Design the fixed housing that joins a knee actuator to a brace's thigh bar. Datum: the mounting face and knee axis, z into the actuator, angles from the rear.

- Bar: 56.6 mm bore; on an 85 mm circle, eight M3 screws (22.5° + 45° steps) and two 5 mm dowels (45°, 225°).
- Output bearing: 50 mm outside, z -2 to 4; a 37 mm flange turns through it.
- Gear holder: 71 mm flange seated at z 2, 55 mm locating bore; on a 65 mm circle, six M2.5 screws (from 0°) and a 3 mm dowel (90°).
- Rotor: 87 mm across, from z 8.5.
- Rear housing: joint at z 20, spigot 95.56 x 1.5 mm, six M2 screws on a 92.4 mm circle (from 55°).
- Three 2 mm wires pass the rotor at 270°, in a guide with two M2 screws at radius 43, 16.5° either side.

It carries 30 N m, indoors. Outside diameter: 108 mm at most. We need 20 a year.

Everything here is concentric, so I turn it from 6061-T6 bar in two chuckings, then mill, drill and anodise it. The outside is 98 mm.

The bearing seat and the holder's 54.92 mm pilot both open to the inside, where one holding can cut them. A 1 mm lip with a 47.5 mm opening retains the bearing and lets the output flange through. A 56 mm nose stands in the bar's bore with room to spare, because the dowels do the locating.

At 30 N m each dowel takes 30 / 0.085 = 353 N, or 14 MPa on 5 x 5 mm of aluminium. The floor is 5 mm thick at the M3 threads and dowels, and mostly pocketed to 2 mm elsewhere.

The rotor runs in an 88.2 mm bore, which leaves 0.6 mm all round. Between the M2 screws the wall is scalloped to 1.7 mm to save mass. One more pocket in the floor, at 270°, lets the wires pass under the rotor.

CAD program (FreeCAD, mm):

```python
"""Front housing."""

import FreeCAD as App
import Part
from FreeCAD import Vector
from math import cos, hypot, radians, sin, tan

CASE_D = 98
LEAD = 0.3  # lead-in chamfers
PILOT_PLAY = 0.04
PRESS, BEARING_PRESS = 0.02, 0.01
DOWEL_PLAY = 0.06
REAM_STOCK = 0.2
FLOOR, LEDGE, CASE_TOP = 2, 5, 20  # front housing
NOSE_D = 56
NOSE_Z = -3
CAVITY_R, LEDGE_R, WALL_R, SCALLOP_W = 44.1, 39.4, 47.3, 8
SCALLOP_END, POCKET_END = 7.5, 10  # degrees from a screw to the centre of a pocket's end
SPIGOT_D = 95.6
SPIGOT_SEAT = 18.3
MOUNT_R = 42.5  # eight M3 on an 85 circle
MOUNT_DOWEL_D = 5
MOUNT_DOWEL_ANGLES = (45, 225)
MOUNT_DOWEL_DRILL_Z = LEDGE + 0.6
MOUNT_ANGLES = [MOUNT_DOWEL_ANGLES[0] + 22.5 + 45 * k for k in range(8)]
RIM_R = 46.2  # circle of the rear housing's screws
CASE_ANGLES = [55 + 60 * k for k in range(6)]
CASE_THREAD_Z = 13
CASE_DRILL_Z = 11.6
MAIN_OD = 50
MAIN_W = 6
MAIN_SEAT_D = MAIN_OD - BEARING_PRESS
MAIN_LIP_D = 47.5
GEAR_Z0 = 4
RING_D = 55
HUB_D, HUB_TOP = RING_D - 2 * PILOT_PLAY, 3.8  # the front housing's pilot for the gear holder
HOLDER_R = 32.5
HOLDER_ANGLES = [60 * k for k in range(6)]
HOLDER_DOWEL_ANGLE = 90
DOWEL_D = 3
WIRE_ANGLE = 270
WIRE_POCKET_ANGLE = 7
GUIDE_SCREW_R = 43
GUIDE_SCREW_ANGLE = 16.5
CLEAR = {2: 2.3, 2.5: 2.8, 3: 3.4, 4: 4.5}
PITCH = {2: 0.4, 2.5: 0.45, 3: 0.5, 4: 0.7}
SUNK_D = {2.5: 5.6, 3: 6.72}  # ISO 10642 heads
UP = Vector(0, 0, 1)


def polar(r, angle):
    return r * cos(radians(angle)), r * sin(radians(angle))


def circle_of(r, angles):
    return [polar(r, a) for a in angles]


def broken(profile):
    """Corners (r, z) of a turned profile; one with a third number is chamfered by that much."""
    corners = []
    for k, p in enumerate(profile):
        ends = (profile[k - 1], profile[(k + 1) % len(profile)]) if len(p) == 3 else ()
        steps = [(q, p[2] / hypot(q[0] - p[0], q[1] - p[1])) for q in ends]
        corners += [(p[0] + (q[0] - p[0]) * f, p[1] + (q[1] - p[1]) * f) for q, f in steps] or [p]
    return corners


def turn(profile):
    points = [Vector(p[0], 0, p[1]) for p in broken(profile)]
    return Part.Face(Part.makePolygon(points + points[:1])).revolve(Vector(0, 0, 0), UP, 360)


def holes(points, d, z0, z1):
    return [Part.makeCylinder(d / 2, z1 - z0, Vector(x, y, z0)) for x, y in points]


def sinks(points, d, z, way, angle=90):
    """Cones d across at z, pointing along way: countersinks, lead-ins and drill points."""
    height = d / 2 / tan(radians(angle / 2))
    return [Part.makeCone(d / 2, 0, height, Vector(x, y, z), Vector(0, 0, way)) for x, y in points]


def blind_threads(points, d, top, thread_z, drill_z):
    return (
        holes(points, d, thread_z, top),
        holes(points, d - PITCH[d], drill_z, top),
        sinks(points, d - PITCH[d], drill_z, -1, 140),
    )


FRONT_PROFILE = [(0, NOSE_Z), (NOSE_D / 2, NOSE_Z, LEAD), (NOSE_D / 2, 0), (CASE_D / 2, 0, LEAD), (CASE_D / 2, CASE_TOP, LEAD), (0, CASE_TOP)]
MOUNT_HOLES, MOUNT_DOWEL_HOLES = circle_of(MOUNT_R, MOUNT_ANGLES), circle_of(MOUNT_R, MOUNT_DOWEL_ANGLES)
CASE_HOLES, HOLDER_HOLES, HOLDER_DOWEL = circle_of(RIM_R, CASE_ANGLES), circle_of(HOLDER_R, HOLDER_ANGLES), [polar(HOLDER_R, HOLDER_DOWEL_ANGLE)]
GUIDE_HOLES = circle_of(GUIDE_SCREW_R, (WIRE_ANGLE - GUIDE_SCREW_ANGLE, WIRE_ANGLE + GUIDE_SCREW_ANGLE))
POCKET_ANGLES = MOUNT_ANGLES[:3] + MOUNT_ANGLES[5:7]  # none at the dowels and the wires


def arc_slot(outer_r, start, end, z, height):
    r = SCALLOP_W / 2
    middle_r = outer_r - r
    centre = Vector(0, 0, z)
    first, last = Vector(*polar(middle_r, start), z), Vector(*polar(middle_r, end), z)
    wire = Part.Wire([
        Part.makeCircle(outer_r, centre, UP, start, end),
        Part.makeCircle(r, last, UP, end, end + 180),
        Part.makeCircle(middle_r - r, centre, UP, start, end),
        Part.makeCircle(r, first, UP, start + 180, start + 360),
    ])
    return Part.Face(wire).extrude(Vector(0, 0, height))


def scallop(angle):
    return arc_slot(WALL_R, angle + SCALLOP_END, angle + 60 - SCALLOP_END, LEDGE, CASE_TOP)


def floor_pocket(angle):
    return arc_slot(CAVITY_R - 0.1, angle + POCKET_END, angle + 45 - POCKET_END, FLOOR, LEDGE)


def wire_pocket():
    return [
        arc_slot(outer_r, WIRE_ANGLE - WIRE_POCKET_ANGLE, WIRE_ANGLE + WIRE_POCKET_ANGLE, FLOOR, LEDGE)
        for outer_r in (WALL_R, WALL_R - SCALLOP_W / 2)
    ]


housing = turn(FRONT_PROFILE)

# the rotor's room, and the wall thinned between the screws
room = Part.makeCylinder(CAVITY_R, CASE_TOP, Vector(0, 0, LEDGE))
room = room.multiFuse([scallop(a) for a in CASE_ANGLES]).removeSplitter()
housing = housing.cut(room).removeSplitter()

# the floor, between the mounting bosses and the holder's pilot
floor = Part.makeCylinder(LEDGE_R, LEDGE, Vector(0, 0, FLOOR))
floor = floor.multiFuse([floor_pocket(a) for a in POCKET_ANGLES] + wire_pocket()).removeSplitter()
housing = housing.cut(floor).removeSplitter()

hub = turn([(0, FLOOR), (HUB_D / 2, FLOOR), (HUB_D / 2, HUB_TOP, LEAD), (0, HUB_TOP)])
housing = housing.fuse(hub).removeSplitter()

for tools in (
    holes([(0, 0)], SPIGOT_D, SPIGOT_SEAT, CASE_TOP),
    holes([(0, 0)], MAIN_SEAT_D, GEAR_Z0 - MAIN_W, HUB_TOP),
    holes([(0, 0)], MAIN_LIP_D, NOSE_Z, 0),
    [turn([(0, HUB_TOP - LEAD), (MAIN_SEAT_D / 2, HUB_TOP - LEAD), (MAIN_SEAT_D / 2 + LEAD, HUB_TOP), (0, HUB_TOP)])],
    holes(MOUNT_HOLES, 3, 0, LEDGE),
    holes(GUIDE_HOLES, 2, 0, LEDGE),
    holes(MOUNT_DOWEL_HOLES, MOUNT_DOWEL_D + DOWEL_PLAY, 0, LEDGE),
    holes(MOUNT_DOWEL_HOLES, MOUNT_DOWEL_D - REAM_STOCK, 0, MOUNT_DOWEL_DRILL_Z),
    sinks(MOUNT_DOWEL_HOLES, MOUNT_DOWEL_D - REAM_STOCK, MOUNT_DOWEL_DRILL_Z, 1, 140),
    sinks(MOUNT_DOWEL_HOLES, MOUNT_DOWEL_D + 2 * LEAD, 0, 1),
    holes(HOLDER_HOLES, CLEAR[2.5], 0, FLOOR),
    sinks(HOLDER_HOLES, SUNK_D[2.5], 0, 1),
    holes(HOLDER_DOWEL, DOWEL_D + PRESS, 0, FLOOR),
    *blind_threads(CASE_HOLES, 2, SPIGOT_SEAT, CASE_THREAD_Z, CASE_DRILL_Z),
):
    housing = housing.cut(tools)

result = housing.removeSplitter()
Part.show(result)
```
